A spring-applied brake in a robot joint has a coil whose stray magnetic field could disturb the magnetic encoder just behind it, and this part must prevent that. Measured from the brake's rear face, the Ø36 encoder ring begins at 1.5 mm; the brake is Ø63 with three M3 screws on Ø56.5 at 60°, 180° and 300°, washers 0.5 mm thick lie on its face under those screws, a Ø27 hub turns through the middle at about 1,500 rpm, and surrounding legs leave a Ø64 space. The joint is closed and dry inside, and 400 are needed a year.

To draw a field aside, the part must be soft magnetic steel; aluminium or stainless 304 would let it through. Galvanised DX51D sheet does this and needs no further protection in a dry joint.

There is 1.5 mm between brake and encoder. The washers take 0.5 mm and the sheet another 0.5 mm, which leaves 0.5 mm of air to the turning ring. The gap on the brake's side matters too, since a screen lying on the coil's housing would pick up more of its field.

It is a flat laser-cut ring. The outside follows the brake at Ø63 and clears the legs by 0.5 mm. The Ø30 bore clears the hub by 1.5 mm all round. Three 3.4 mm holes let the brake's own screws hold it. How far it lowers the encoder's error has to be tested.

The model, in build123d:

```python
"""Large brake screen. Soft steel, held off the brake's coil on stainless washers: it leads the stray field past the encoders.
z = 0 is its face on the washers, 0.5 mm behind the brake's rear face; +z runs to the encoder ring."""

from collections import namedtuple
from math import cos, radians, sin
from types import SimpleNamespace as Sizes
from build123d import *

PITCH = {2: 0.4, 2.5: 0.45, 3: 0.5, 4: 0.7, 6: 1, 8: 1.25, 10: 1, 14: 1, 17: 1}
CLEAR = {2: 2.4, 2.5: 2.9, 3: 3.4, 4: 4.5, 6: 6.6, 8: 9}
SHAFT_25 = Sizes(d=25, bore=20, nose=23, tip=22, seat=28.5, bearing="6805", bearing_d=37, bearing_w=7, race_d=28.8, seal_d=35, tip_seal=(28, 4),
                 boss_d=44, screw=3, tube=19, tube_bore=15, tube_bearing=Sizes(d=17, bearing="6703", bearing_d=23, bearing_w=4, race_d=19),
                 ring_d=36, web=3.5, legs=(64, 80), carrier_screw=30, board_d=80, board_flat=29, pillar_circle=71, lid_screws=46,
                 shaft_ring=Sizes(groove=24.2, edge=27.7, t=1.2), bore_ring=Sizes(groove=38.2, edge=33.6, t=1.5), preload=50,
                 plug_h=16, tube_plug=(12.4, 16), port_plug=(22.5, 20.3), motor_plug=(18, -27), plug_slot=Sizes(length=15, width=12, x=0))
SPLINE_FACE = -1
SEAL_W = 4
LAND = 2.5
RING_ROOM = 3
STATOR_STEP = 1
NEST = 3
HUB_L = 5
WASHER_T = 0.5
SCREEN_T = 0.5
SCALE_W = 2.5
SCALE_HUB = 3.5
AIR = 0.5
BOARD_T = 1.6
BOARD_GAP = 2


def joint(name, shaft, **sizes):
    """One size of joint, with the stations that follow from its stack."""
    j = Sizes(name=name, shaft=shaft, **sizes)
    j.port_d, j.neck_d = j.barrel - 2, j.gear_d - 1
    j.spline_end = SPLINE_FACE + j.spline_w
    j.ring_start = j.spline_end + 0.5
    j.hat_end = j.ring_end + j.hat_t
    j.shoulder = j.hat_end + j.cap_t
    j.iron_start = j.shoulder + j.spigot
    j.iron_end = j.iron_start + j.stack
    j.seat = j.iron_end + j.spigot
    j.step_d, j.rear_bearing = j.stator_d - 2 * STATOR_STEP, j.seat - NEST
    j.plate_end = j.rear_bearing + shaft.bearing_w + 2
    j.plate_t, j.brake_end = j.plate_end - j.seat, j.plate_end + j.brake_w
    j.screen_end = j.brake_end + WASHER_T + SCREEN_T
    j.motor_ring = j.screen_end + AIR
    j.shaft_start, j.shaft_end = SPLINE_FACE - shaft.tip_seal[1] + AIR, j.motor_ring + SCALE_W + SCALE_HUB
    j.output_ring = j.shaft_end + AIR
    j.carrier = j.output_ring + SCALE_W + AIR
    j.board = j.carrier + shaft.web + BOARD_GAP
    j.cable_plate = j.board + BOARD_T + j.pillar
    j.front_shoulder = j.shoulder - RING_ROOM
    j.front_bearing = j.front_shoulder - shaft.bearing_w
    j.shaft_ring, j.seal = j.front_bearing - shaft.shaft_ring.t, j.front_bearing - LAND - SEAL_W
    j.tube_start, j.tube_end = -j.gap - HUB_L, j.carrier + shaft.tube_bearing.bearing_w
    j.lead_r = (j.stator_d + j.rotor_d) / 4 + 1
    return j


LARGE = joint("Large", SHAFT_25, barrel=118, front=61, port=67, arm_port=72, gap=10, seam=44, rim=(54, 65), crown=(45, 76),
              wall=4, web=10, pilot=100, port_bore=88, arm_circle=100, arm_screws=12, arm_screw=4, screw=4,
              gear=25, gear_d=110, gear_circle=102, gear_screws=12, race_d=90, ring_end=30, hat_t=3, hat_bore=88,
              spline_d=85, spline_w=10, flex_d=63, out_circle=77, out_screws=16, cap_t=4, spigot=6,
              stator_d=85, rotor_d=50, stack=20, plate_d=102, plate_circle=95, brake_d=63, brake_w=15, brake_screw=22,
              watts=400, motor_nm=1.6, amps=9, wire="AWG16", brake_nm=2, rated=87, peak=204, pillar=12, bundle=3.6, drive="Drive board 80",
              grams=dict(outer=470, inner=440, spline=185, flex=105, wave=120, stator=620, rotor=195, brake=300, disc=10, hub=15))
UP = Vector(0, 0, 1)
DOWN = Vector(0, 0, -1)
STANDING = (Align.CENTER, Align.CENTER, Align.MIN)


def polar(r, angle, z=0):
    return Vector(r * cos(radians(angle)), r * sin(radians(angle)), z)


Holes = namedtuple("Holes", "spots d depth kind through sink", defaults=("drilled", False, 0))


def spaced(count, first=0):
    return [first + k * 360 / count for k in range(count)]


def axial(circle, angles, z, way=UP):
    return [(polar(circle / 2, a, z), way) for a in angles]


def point(frame, at):
    return (frame * Pos(Vector(at))).position


def heading(frame, way):
    return point(frame, way) - frame.position


def drill_size(h):
    """Diameter and full depth of the drill that starts a hole."""
    if h.kind == "tapped":
        return round(h.d - PITCH[h.d] + 0.001, 2 if h.d < 3 else 1), h.depth + (3.7 if h.through else 1.6) * PITCH[h.d]
    if h.kind == "reamed":
        return round(h.d - (0.2 if h.d > 3 else 0.1), 1), h.depth + 0.6 + h.through
    return h.d, h.depth + 0.5 * h.through


def drill(patterns):
    for h in patterns:
        with Locations(*[Plane(at, z_dir=way) for at, way in h.spots]):
            Cylinder(h.d / 2, h.depth, align=STANDING, mode=Mode.SUBTRACT)
            if h.kind in ("tapped", "reamed") and not h.through:
                Cylinder(drill_size(h)[0] / 2, drill_size(h)[1], align=STANDING, mode=Mode.SUBTRACT)
            if h.sink:
                Cone(h.sink / 2, 1, h.sink / 2 - 1, align=STANDING, mode=Mode.SUBTRACT)


def half_section(corners):
    """Corners (diameter, z) of a turned shape; a third number chamfers that corner, or rounds it if negative."""
    with BuildSketch() as s:
        Polygon(*[(c[0] / 2, c[1]) for c in corners], align=None)
        for d, z, size in (c for c in corners if len(c) == 3):
            corner = s.vertices().sort_by_distance((d / 2, z, 0))[0]
            chamfer(corner, size) if size > 0 else fillet(corner, -size)
    return Plane.XZ * s.sketch


def turn(corners, frame=Location(), mode=Mode.ADD):
    revolve(frame * half_section(corners), Axis(frame.position, heading(frame, UP)), mode=mode)


def ring(outer, inner, z0, z1, frame=Location(), mode=Mode.ADD):
    turn([(inner, z0), (outer, z0), (outer, z1), (inner, z1)], frame, mode)


def brake_spots(j, z):
    return axial(j.brake_d - 6.5, spaced(3, 60), z, DOWN)


j = LARGE

with BuildPart() as p:
    ring(j.brake_d, j.shaft.d + 5, 0, SCREEN_T)
    drill([Holes(brake_spots(j, SCREEN_T), CLEAR[j.shaft.screw], SCREEN_T)])

result = p.part
```
